- Joins a table-top robot lamp to a wooden bench. Six 4 mm wood screws go in from above; a rubber washer, 10 mm across and 1 mm thick, lies under the part at each of them.
- Datum: the lamp's vertical axis, x forward.
- Drum on top: octagonal foot, 102 mm across flats; M3 threads at (±31.8, ±31.8).
- Servo mount on top: M3 threads at x = 2 and −26, y = ±22.
- Electronics box on top: x = −137 to −52, 92 mm wide; M3 threads at x = −132.5 and −74, y = ±41.5.
- All these threads are 5 mm deep and open downward.
- Load: 6.6 N m tipping in any direction, 4.1 N m about the axis.
- Bench space: 250 × 175 mm.
- Dry room; 20 a year.

The part stands on its six washers, 1 mm clear of the bench, so it has to carry the tipping load in bending. I rout it from 6 mm ABS, which is light and easy to drill; a 4 mm cutter passes the slots and the corners. It mustn't be laser-cut: ABS melts, can catch fire and gives off hydrogen cyanide.

The outline is an octagon, 153 mm across flats, with a tail 112 mm wide that reaches x = −144 under the box. Bench holes of 5 mm sit near the corners. Two of them lie 139.5 mm apart across the lamp, so 6.6 N m tipping sideways pulls at one with roughly 47 N. The drum's nearest screw is 38 mm from that hole, so the plate bends there with 1.8 N m. Counting only a strip 40 mm wide (240 mm³), that makes 7.5 MPa, against some 40 MPa for ABS. The strip gives by about 0.5 mm, so the plate stays clear of the bench.

The twelve M3 holes are countersunk from below, because heads standing proud would touch the bench across the 1 mm gap. Each countersink is 1.75 mm deep and leaves 4.25 mm of plate under the head. Corners are rounded to 2 mm. Two 16 × 4.5 mm slots are cut as well.

The part in CadQuery (millimetres):

```python
"""Base plate."""

import math
import cadquery as cq

CLEAR = {2: 2.4, 2.5: 2.9, 3: 3.4, 4: 4.5, 5: 5.5}
SINK = {2: 4.6, 3: 6.9}  # countersink for ISO 10642
PLATE_AF, PLATE_T = 153, 6
TAIL_X, TAIL_W, TAIL_CORNER = -144, 112, 9
TABLE_HOLE_D, TABLE_HOLE_R = 5, 75.5
TAIL_HOLES = [(-128, -51), (-128, 51)]
TABLE_SLOT_L, TABLE_SLOT_W, TABLE_SLOT_R = 16, 4.5, 65
DRUM_BOSS_R = 45
MOUNT_FOOT_X = -12
MOUNT_PITCH = (28, 44)
MOUNT_SCREWS = [(MOUNT_FOOT_X + x * MOUNT_PITCH[0] / 2, y * MOUNT_PITCH[1] / 2) for x in (-1, 1) for y in (-1, 1)]
BOX_POSTS = [(x, y) for x in (-132.5, -74) for y in (-41.5, 41.5)]
PLATE_CORNER = 2


def ring(radius, angles):
    return [(radius * math.cos(math.radians(a)), radius * math.sin(math.radians(a))) for a in angles]


DRUM_BOSSES = ring(DRUM_BOSS_R, range(45, 360, 90))
PADS = ring(TABLE_HOLE_R, (22.5, 112.5, -22.5, -112.5)) + TAIL_HOLES  # the screws into the table pass through them
TABLE_HOLES = PADS + ring(TABLE_HOLE_R, (67.5, -67.5))
PLATE_SCREWS = DRUM_BOSSES + MOUNT_SCREWS + BOX_POSTS

half = TAIL_W / 2
tail = (
    cq.Workplane("XY")
    .polyline([(0, half), (TAIL_X + TAIL_CORNER, half), (TAIL_X, half - TAIL_CORNER), (TAIL_X, TAIL_CORNER - half), (TAIL_X + TAIL_CORNER, -half), (0, -half)])
    .close()
    .extrude(PLATE_T)
)
plate = (
    cq.Workplane("XY")
    .polygon(8, PLATE_AF, circumscribed=True)
    .extrude(PLATE_T)
    .union(tail)
    .edges("|Z")
    .fillet(PLATE_CORNER)
)
plate = plate.faces(">Z").workplane(origin=(0, 0, 0)).pushPoints(TABLE_HOLES).hole(TABLE_HOLE_D)
plate = (
    plate.faces(">Z")
    .workplane(origin=(0, 0, 0))
    .polarArray(TABLE_SLOT_R, -45, 90, 2)
    .slot2D(TABLE_SLOT_L, TABLE_SLOT_W)
    .cutThruAll()
)
# screws enter from below, where the workplane's y axis is reversed
plate = (
    plate.faces("<Z")
    .workplane(origin=(0, 0, 0))
    .pushPoints([(x, -y) for x, y in PLATE_SCREWS])
    .cskHole(CLEAR[3], SINK[3], 90)
)

result = plate
```
